Design the plate that carries four ball casters at the front of a drone's force-measuring head. It stands on the load cell alone; any other contact would falsify the reading.

Datum: the plate's front face, on the head's axis. Behind it is an 11 mm adapter with a 6 mm square key, 1.8 mm high with 1.2 mm corner radii, and an M4 thread. The casters' flanges lie on the front face; each has a 19 mm cup that passes through the plate, two M3 holes 28 mm apart, and a ball whose tip stands 11 mm forward.

A cage with an 88 mm square opening surrounds the plate. Its screw heads, at ±44.5 mm, stand 6.4 mm forward. With the head tilted 10° in pitch or yaw, the balls must still touch first. One ball may carry 11 N; the cell bears 1.5 N m. Ten a year.

Tilt sets the casters' places. At ±23 mm the balls lead the cage's screw heads by 4.6 mm over a distance of 21.5 mm, so they touch first up to about 12° of pitch or yaw alone. Tilted towards a corner, the distance is 30.4 mm, and they do so only up to about 8°. Further out would be better for tilt but bends the cell more; here 11 N on one ball, 32.5 mm from the axis, makes 0.36 N m.

The plate is routed from 2 mm FR4, stiff and light. Even if only 20 mm of its width carried that ball, the stress beside the adapter would be 11 × 27/13.3 = 22 MPa, little for this laminate.

It is 76 mm square with 13 mm corners, which leaves 6 mm to the cage all round. The cups pass 19.4 mm holes. Their ears are turned across the diagonals, so all eight screws stay inside the outline. A 6.2 mm square hole fits the key and stops the plate from turning on its single M4 screw.

The model, in build123d:

```python
"""Contact plate. Stands on the load cell alone, which so reads the whole push. Its balls reach the wall before the cage up to 12 degrees off square in pitch or yaw alone, and up to 8 towards a corner. z = 0 is the back face, on the adapter; the front face is at z = 2."""

from build123d import *

SIDES = (-1, 1)
CORNERS = ((1, 1), (-1, 1), (-1, -1), (1, -1))
LAMINATE_T = 2
M3_CLEAR = 3.2
SQUARE_W = 6
SQUARE_R = 1.2
SQUARE_PLAY = 0.2
CONTACT_W, CONTACT_EDGE, CASTER_AT = 76, 13, 23
CUP_D = 19
CASTER_EARS = 28


def laminate(outline, holes):
    """A routed plate with drilled holes ((x, y), diameter)."""
    with BuildPart() as plate:
        extrude(outline, LAMINATE_T, dir=(0, 0, 1))
        for place, d in holes:
            with Locations(place):
                Hole(d / 2)
    return plate.part


def caster_places():
    return [Pos(a * CASTER_AT, b * CASTER_AT) * Rot(0, 0, -45 * a * b) for a, b in CORNERS]


CASTER_BOLTS = [tuple((place * Pos(s * CASTER_EARS / 2, 0)).position)[:2] for place in caster_places() for s in SIDES]
CONTACT_HOLES = [(place, M3_CLEAR) for place in CASTER_BOLTS]

with BuildSketch() as outline:
    RectangleRounded(CONTACT_W, CONTACT_W, CONTACT_EDGE)
    RectangleRounded(SQUARE_W + SQUARE_PLAY, SQUARE_W + SQUARE_PLAY, SQUARE_R, mode=Mode.SUBTRACT)
    with Locations(*caster_places()):
        Circle(CUP_D / 2 + 0.2, mode=Mode.SUBTRACT)

result = laminate(outline.sketch, CONTACT_HOLES)
```
